This housing carries a servo motor's brake, rear bearing and encoder. Measured from its front face: a centring spigot of 54.97 mm enters 2 mm; a brake magnet 52.0 across ends at 28.5, held by three M2.5 screws from behind on a 45 circle from 30°; a 28 x 8 bearing starts there, clamped by a plate with three M2.5 screws on a 35 circle from 90°. A cover with a 53.1 bore sits at 39.5, on four M3 screws at radius 30, 59° from horizontal and every 90°. The encoder's spring needs two M2 threads at 42.5, radius 23.4, left and right. Four M3 tie screws pass at radius 30, 31° and every 90°; their 5.5 heads must sink in. A 2 mm spring pin enters the front face by 3.5, at radius 31, 239°; it sets the housing's turn and, in a bare hole, earths it. Angles run anticlockwise from the right, seen from behind. The outside is a cross, 60 over arms 39. The bearing brings 58 N across and 134 N along, the brake 2.2 N m and, on top, its wires. Make 20,000 a year.

Pockets, posts and a wall across the middle call for a die casting, in A380. The register of 55, the magnet's seat of 52.2 and the bearing bore of 28 are turned in one clamping, so brake and bearing share the motor's axis.

The end wall is 3.5 thick and carries a boss round the bearing. The boss ends at 36.35, so the bearing stands 0.15 proud and the clamp plate presses on it, not on the boss. The cast bore tapers by 1° and ends in a cone that leads the magnet into its seat. At the rear, a 52.97 spigot, 3 high, centres the cover, and two posts bring the M2 threads up to 42.5.

Tie screw heads sink 5 deep in 5.8 holes, which leave about 0.7 to the lobe's edge. Cover threads are 10 deep beside them. A notch at the top of the front edge, 5 wide, lets the brake's wires in.

The model, in build123d:

```python
"""Brake housing."""

from functools import cache
from math import cos, radians, sin, tan
from build123d import *

SIDE = 60
HALF = SIDE / 2
ARM, ARM_EDGE_R, RECESS_R = 39, 2, 5.25  # the body's section is a cross, whose open corners let a driver reach the screws that mount the motor
HOUSING_AT = 91
COVER_AT = 130.5
HOUSING_L = COVER_AT - HOUSING_AT
CLEAR_D = 90  # a diameter outside every casting
STOCK = 0.5  # on die castings, where they are machined
DRAFT = 0.6
CORE_DRAFT = 2
CAST_R = 0.6
LEAD_IN = 0.5
SPIGOT_PLAY = 0.03
THREAD = {2: (0.4, 1.6, 2.4), 2.5: (0.45, 2.05, 2.9), 3: (0.5, 2.5, 3.4), 4: (0.7, 3.3, 4.5)}
TAP_ROOM = 2  # drilled beyond the thread
LOBE_CIRCLE, LOBE_ANGLE = 60, 31
TIE_SINK_D = 5.8
TIE_SINK_H = 5
COVER_THREAD = 10
DOWEL_D = 2
DOWEL_HOLE = 4.5
DOWEL_R = 31
DOWEL_ANGLE = 239
REAR_BEARING = (12, 28, 8)
REAR_BEARING_AT = 119.5
RETAINER_AT = REAR_BEARING_AT + REAR_BEARING[2]
STATOR_D = 55
BRAKE_D = 52.2
BRAKE_CIRCLE = 45
BRAKE_SCREW = 2.5
BRAKE_SCREW_ANGLE = 30
REGISTER_L, HOUSING_BORE, HOUSING_CORE_DRAFT, BRAKE_CONE_H = 2.5, 54.2, 1, 3
END_WALL_T, REAR_POCKET_D, COVER_REGISTER, COVER_SPIGOT_H = 3.5, 50.6, 53, 3
RETAINER_D = 33
RETAINER_CIRCLE = 35
RETAINER_EAR_D = 7.5
POST_D, SPOT_FACE, SPOT_FACE_D, BEARING_PINCH = 6, 0.2, 4.8, 0.15  # the bearing stands proud of its boss, so that the retainer always clamps it
HOUSING_NOTCH_W = 5
HOUSING_NOTCH_L = 5.5
LEAF_OUTER_R = 23.4
LEAF_THREAD = 5.7


def polar(radius, angle):
    return radius * cos(radians(angle)), radius * sin(radians(angle))


def around(circle, count, start=0):
    return [polar(circle / 2, start + k * 360 / count) for k in range(count)]


TIE_HOLES = around(LOBE_CIRCLE, 4, LOBE_ANGLE)
COVER_HOLES = around(LOBE_CIRCLE, 4, 90 - LOBE_ANGLE)
DOWEL = polar(DOWEL_R, DOWEL_ANGLE)
BRAKE_HOLES = around(BRAKE_CIRCLE, 3, BRAKE_SCREW_ANGLE)
RETAINER_HOLES = around(RETAINER_CIRCLE, 3, 90)
LEAF_OUTER_HOLES = around(2 * LEAF_OUTER_R, 2)


def half_section(contour):
    """The face that a closed contour bounds on one side of the axis."""
    with BuildSketch(Plane.XZ) as section:
        Polygon(*[(d / 2, z) for d, z in contour], align=None)
    return section.sketch


def beyond(contour, z):
    """What a lathe takes away between an open contour and the height z."""
    return half_section([*contour, (contour[-1][0], z), (contour[0][0], z)])


def annulus(bore, outside, z=0.0):
    with BuildSketch(Plane.XY.offset(z)) as ring:
        Circle(outside / 2)
        if bore:
            Circle(bore / 2, mode=Mode.SUBTRACT)
    return ring.sketch


def drafted(sketch, amount, angle, end_radius=0.0):
    """A sketch extruded with draft: it narrows as it leaves its plane, and its far end may be rounded."""
    with BuildPart() as prisms:
        for face in sketch.faces():
            way = face.normal_at() * amount
            with BuildPart() as prism:
                extrude(face, amount)
                draft([side for side in prism.faces() if abs(side.normal_at().dot(way)) < 0.01], Plane(face.center(), z_dir=way), angle)
                if end_radius:
                    fillet(prism.faces().sort_by(Axis((0, 0, 0), way))[-1].edges(), end_radius)
    return prisms.part


def body_outline(z=0.0):
    with BuildSketch(Plane.XY.offset(z)) as outline:
        Rectangle(SIDE, ARM)
        Rectangle(ARM, SIDE)
        corners = outline.vertices().group_by(SortBy.DISTANCE)
        fillet(corners[0], RECESS_R)
        fillet(outline.vertices().group_by(SortBy.DISTANCE)[-1], ARM_EDGE_R)
    return outline.sketch


def cast_spigot(casting, d, z, height):
    """A round boss with stock on it, and a fillet at its root."""
    add(drafted(annulus(0, d + 2 * STOCK, z), height, CORE_DRAFT))
    fillet([edge for edge in casting.edges().filter_by(GeomType.CIRCLE) if abs(edge.radius - d / 2 - STOCK) + abs(edge.arc_center.Z - z) < 0.001], CAST_R)


def tapped(size, depth, room=TAP_ROOM):
    """A blind tapped hole at each of the current locations."""
    Hole(size / 2, depth)
    Hole(THREAD[size][1] / 2, depth + room)


BRAKE_SEAT, BOSS_TOP, SPIGOT_TOP = REAR_BEARING_AT - HOUSING_AT, RETAINER_AT - BEARING_PINCH - HOUSING_AT, HOUSING_L + COVER_SPIGOT_H
END_WALL = BRAKE_SEAT + END_WALL_T
HOUSING_REGISTER = [(STATOR_D + 2 * 0.3, 0), (STATOR_D, 0.3), (STATOR_D, REGISTER_L), (HOUSING_BORE - 2, REGISTER_L)]
HOUSING_SEATS = [(BRAKE_D, BRAKE_SEAT - BRAKE_CONE_H), (BRAKE_D, BRAKE_SEAT), (REAR_BEARING[1], BRAKE_SEAT), (REAR_BEARING[1], BOSS_TOP - LEAD_IN), (REAR_BEARING[1] + 2 * LEAD_IN, BOSS_TOP)]
HOUSING_SPIGOT = [(REAR_POCKET_D - 12, SPIGOT_TOP), (COVER_REGISTER - SPIGOT_PLAY - 2 * LEAD_IN, SPIGOT_TOP), (COVER_REGISTER - SPIGOT_PLAY, SPIGOT_TOP - LEAD_IN),
                  (COVER_REGISTER - SPIGOT_PLAY, HOUSING_L), (CLEAR_D, HOUSING_L)]


def retainer_outline(z=0.0):
    with BuildSketch(Plane.XY.offset(z)) as outline:
        Circle(RETAINER_D / 2)
        with Locations(*RETAINER_HOLES):
            Circle(RETAINER_EAR_D / 2)
        fillet(outline.vertices(), 2)
    return outline.sketch


def brake_wire_notch():
    """In the front edge at the top, +Y; a cap on the motor covers it."""
    with BuildSketch(Plane.XY.offset(-STOCK)) as notch:
        with Locations((0, HALF - 2)):
            Rectangle(HOUSING_NOTCH_W, 8)
    return drafted(notch.sketch, HOUSING_NOTCH_L + STOCK, 2 * CORE_DRAFT)


@cache
def brake_housing_casting():
    with BuildPart() as casting:
        add(drafted(body_outline(-STOCK), HOUSING_L + 2 * STOCK, DRAFT))
        cast_spigot(casting, COVER_REGISTER, HOUSING_L + STOCK, COVER_SPIGOT_H)
        cone = BRAKE_SEAT - BRAKE_CONE_H  # leads the magnet body into its seat
        bore = [(HOUSING_BORE, -STOCK), (HOUSING_BORE - 2 * (cone + STOCK) * tan(radians(HOUSING_CORE_DRAFT)), cone), (BRAKE_D - STOCK, BRAKE_SEAT - STOCK)]
        revolve(half_section([(0, -STOCK), *bore, (0, BRAKE_SEAT - STOCK)]), Axis.Z, mode=Mode.SUBTRACT)
        add(brake_wire_notch(), mode=Mode.SUBTRACT)
        with BuildSketch(Plane.XY.offset(SPIGOT_TOP + STOCK), mode=Mode.PRIVATE) as pocket:
            Circle(REAR_POCKET_D / 2)
            with Locations(*LEAF_OUTER_HOLES):
                Circle(POST_D / 2 - STOCK, mode=Mode.SUBTRACT)
            fillet(pocket.vertices(), 1.5)
        add(drafted(pocket.sketch, END_WALL - SPIGOT_TOP - STOCK, 1.5), mode=Mode.SUBTRACT)
        add(drafted(retainer_outline(END_WALL), BOSS_TOP + STOCK - END_WALL, CORE_DRAFT))
        add(drafted(annulus(0, REAR_BEARING[1] - STOCK, BOSS_TOP + STOCK), BRAKE_SEAT - 2 * STOCK - BOSS_TOP, CORE_DRAFT), mode=Mode.SUBTRACT)
    return casting.part


with BuildPart() as housing:
    add(brake_housing_casting())
    revolve(beyond([(CLEAR_D, 0), *HOUSING_REGISTER], -2), Axis.Z, mode=Mode.SUBTRACT)
    revolve(half_section([(0, HOUSING_SEATS[0][1]), *HOUSING_SEATS, (0, BOSS_TOP)]), Axis.Z, mode=Mode.SUBTRACT)
    revolve(beyond(HOUSING_SPIGOT, SPIGOT_TOP + 2), Axis.Z, mode=Mode.SUBTRACT)
    extrude(retainer_outline(BOSS_TOP), 2 * STOCK, mode=Mode.SUBTRACT)
    with Locations(*TIE_HOLES):
        Hole(THREAD[3][2] / 2)
    with Locations(*[(*spot, HOUSING_L) for spot in TIE_HOLES]):
        Hole(TIE_SINK_D / 2, TIE_SINK_H)
    with Locations(*[(*spot, HOUSING_L) for spot in COVER_HOLES]):
        tapped(3, COVER_THREAD)
    with Locations(*[(*spot, END_WALL) for spot in BRAKE_HOLES]):
        Hole(THREAD[BRAKE_SCREW][2] / 2, END_WALL_T)
        Hole(SPOT_FACE_D / 2, SPOT_FACE)
    with Locations(*[(*spot, BOSS_TOP) for spot in RETAINER_HOLES]):
        Hole(2.5 / 2, REAR_BEARING[2])
    with Locations(*[(*spot, SPIGOT_TOP) for spot in LEAF_OUTER_HOLES]):
        tapped(2, LEAF_THREAD)
    with Locations(DOWEL):
        Hole(DOWEL_D / 2, DOWEL_HOLE)

result = housing.part
```
